Cables rise through the middle of a robot's turning base joint, which is full of grease, and something fixed has to keep the two apart. Take the underside of the base's deck as zero, heights upward. The deck has a 65 mm bore, an O-ring groove round it out to 77 mm, and four M5 threads on an 88 mm circle. Above, the turret turns round the same axis at up to 159°/s. It carries a 65 × 85 × 10 lip seal between 140 and 150, with its lip near 141. Rotating parts leave 68 mm of bore below the seal, and a cable tube starts at 166. The cables need 52 mm and twist 167° each way. Screw heads under the deck leave a circle of 120 mm. The part is fitted from below, and 600 are needed a year.

Because it goes in from below and must seal at both ends, this is a flanged tube. The flange is 100 across and 6 thick. It covers the O-ring groove and takes four M5 screws.

The shank is 64.96 mm, which fits the deck's bore and is also the seal's running size, so one diameter is ground from end to end. It rises 158 mm, past the seal and 8 mm short of the cable tube. A 58 mm bore leaves 3 mm round the cables on each side, and a wall of about 3.5 mm.

The lip has to slide on blind during assembly. The top 6 mm therefore tapers to 60.5 mm, about 20° a side, and lifts the lip instead of folding it.

I turn it from C45 tube. That steel can be hardened where the seal runs, and the shank is then plunge-ground. An oil film protects it.

The model, in FreeCAD:

```python
"""Cable sleeve. z points up, and the underside of the base's deck is at z = 90."""

import math
import FreeCAD as App
import Part
from FreeCAD import Vector


def ring(circle, count, start=0):
    """Evenly spaced places on a circle of that diameter."""
    return [polar(circle / 2, start + 360 * k / count) for k in range(count)]


def polar(radius, angle):
    return radius * math.cos(math.radians(angle)), radius * math.sin(math.radians(angle))


PLAY = 0.04
EDGE = 0.4
CLEAR = {5: 5.5}
DECK_UNDER = 90
SLEEVE_SEAL = (65, 85, 10)
SLEEVE_TOP = 248
SLEEVE_SCREWS = ring(88, 4, 45)

bottom = DECK_UNDER - 6
flange = 100
outer = SLEEVE_SEAL[0] - PLAY
inner = 58
nose = (6, 60.5)

# The corners (z, diameter), each edge broken
corners = [
    (bottom, flange - 2 * EDGE),
    (bottom + EDGE, flange),
    (DECK_UNDER - EDGE, flange),
    (DECK_UNDER, flange - 2 * EDGE),
    (DECK_UNDER, outer),
    (SLEEVE_TOP - nose[0], outer),
    (SLEEVE_TOP, nose[1]),
    (SLEEVE_TOP, inner + 2 * EDGE),
    (SLEEVE_TOP - EDGE, inner),
    (bottom + EDGE, inner),
    (bottom, inner + 2 * EDGE),
]
points = [Vector(d / 2, 0, z) for z, d in corners]
section = Part.Face(Part.makePolygon(points + points[:1]))
piece = section.revolve(Vector(0, 0, 0), Vector(0, 0, 1), 360)

screws = [Part.makeCylinder(CLEAR[5] / 2, 7 + 1, Vector(x, y, bottom - 1)) for x, y in SLEEVE_SCREWS]

result = piece.cut(screws)
Part.show(result)
```
